The roof of this quadcopter frame carries the battery and ties the posts together. Make it for 1,000 frames a year.

Datum: frame centre, nose towards −y.

- Posts below at (±21, ±30) and (0, 63), camera side frames at (±13.1, −48); all take M3 screws from above.
- The side frames' lips stand in front, rear faces at y = −53.5, x from 10.2 to 16.
- Battery: 250 g, lying crosswise about y = 16, on a 20 mm strap. A self-adhesive rubber pad, 3 mm thick, lies between it and the roof, clear of slots and screws. The pack presses with 22 N. Screw heads at (±21, 30) must not touch the pack.
- Its plug, 8 × 16 mm, passes down to the boards ahead of the pack.
- An action camera puts 14 N on the four front screws, which have cup washers.
- Propeller tips sweep 65 mm about (±84.2, ±83) and (±91, ±73.7). Keep 5 mm clear.

Strap and leads rub on it in every flight.

Routed carbon/epoxy, 2.5 mm thick, spans the posts. The hardest place is a strap slot near mid-span, where 19.5 mm of width is left. With all 22 N at the middle of the 60 mm between posts, the moment is 330 N·mm and the stress about 17 MPa, small for a sheet that stands 600 MPa.

Four slots, 20.5 × 3 mm, make two pairs, 32 and 44 mm apart, for narrow and wide packs. A 10 × 17.5 mm window passes the plug. Outline, slots and window are chamfered 0.5 mm on both faces, so that they cut neither strap nor lead.

The three rear holes are countersunk, which puts the heads flush; two of them lie under the pack, which the pad keeps 3 mm above them. The four front holes stay straight, with a small lead-in, and leave the washers almost the full thickness to sit on.

The sides draw in to 40 mm between the posts, and the front ends stop 0.25 mm behind the lips.

The part in build123d (millimetres):

```python
"""Top plate."""

from build123d import *

CLEAR_D, LEAD_IN = 3.2, 0.3  # the lead-in lies on the side from which the screw comes
FLAT_HEAD_D = 5.5
FLAT_HEAD_RIM = 0.4
PLATE_T = 2.5
EDGE = 0.5  # chamfer of outline, slots and window, on both faces
SEAT_GAP = 0.25  # between the plate's front ends and the side frames' lips
POST_X, POST_Y, TAIL_Y = 21, 30, 63
CORNERS = {"front left": (-1, -1), "front right": (1, -1), "rear left": (-1, 1), "rear right": (1, 1)}
POSTS = [(sx * POST_X, sy * POST_Y) for sx, sy in CORNERS.values()]
CHEEK_X, CHEEK_T = 10.2, 5.8  # inner face and thickness of the camera side frames
HORN_Y = -53.5
TOP_HALF, BROW_Y, TOP_TIP = 20, -47.7, (0, 71, 5)
TAIL_SHOULDER = (17.7, 50, 5)
TOP_SIDE = [(7.6, BROW_Y, 4), (CHEEK_X, -51, 2), (CHEEK_X, HORN_Y + SEAT_GAP, 0.8), (16.3, HORN_Y + SEAT_GAP, 1), (18.1, -50.5, 4), (18.8, -42.5, 12), (27.2, -29.8, 5),
            (TOP_HALF, -20.7, 12), (TOP_HALF, 22.3, 12), (28, 30.5, 4.5), (TAIL_SHOULDER[0], 39.3, 12), TAIL_SHOULDER, TOP_TIP]
BATTERY_Y, STRAP_STEPS, STRAP_L, STRAP_W = 16, (-22, -16, 16, 22), 20.5, 3  # for a strap up to 20 wide
PLUG_Y, PLUG_W, PLUG_L, PLUG_R = -28.7, 10, 17.5, 2  # passes an XT60 plug, 8 x 16
TAIL_OPENING = [(3.2, 47.2, 1.6), (10.8, 47.2, 1.7), (3.2, 55.3, 1.8)]
SINK_D = FLAT_HEAD_D + 2 * FLAT_HEAD_RIM
CAGE_X, CAGE_Y = CHEEK_X + CHEEK_T / 2, -48
CAGE_SCREWS = [(sx * CAGE_X, CAGE_Y) for sx in (-1, 1)]


def both_sides(side):
    """A whole outline from its +x half; points on the centre line stand once."""
    return [*side, *((-x, y, r) for x, y, r in reversed(side) if x)]


def profile(corners, plane=Plane.XY):
    """The sketch through corners (x, y, radius)."""
    with BuildSketch(plane) as sketch:
        with BuildLine():
            FilletPolyline([c[:2] for c in corners], radius=[c[2] for c in corners], close=True)
        make_face()
    return sketch.sketch


with BuildPart() as plate:
    extrude(profile(both_sides(TOP_SIDE)), PLATE_T, dir=(0, 0, 1))
    with BuildSketch():
        with Locations(*[(0, BATTERY_Y + step) for step in STRAP_STEPS]):
            SlotOverall(STRAP_L, STRAP_W)
        with Locations((0, PLUG_Y)):
            RectangleRounded(PLUG_W, PLUG_L, PLUG_R)
    extrude(amount=PLATE_T, mode=Mode.SUBTRACT)
    chamfer(plate.edges().filter_by(Plane.XY), EDGE)
    for sx in (-1, 1):
        extrude(profile([(sx * x, y, r) for x, y, r in TAIL_OPENING]), PLATE_T, dir=(0, 0, 1), mode=Mode.SUBTRACT)
    with Locations(Plane.XY.offset(PLATE_T)):
        with Locations(*POSTS[:2], *CAGE_SCREWS):
            CounterSinkHole(CLEAR_D / 2, CLEAR_D / 2 + LEAD_IN, counter_sink_angle=90)
        with Locations(*POSTS[2:], (0, TAIL_Y)):
            CounterSinkHole(CLEAR_D / 2, SINK_D / 2, counter_sink_angle=90)

result = plate.part
```
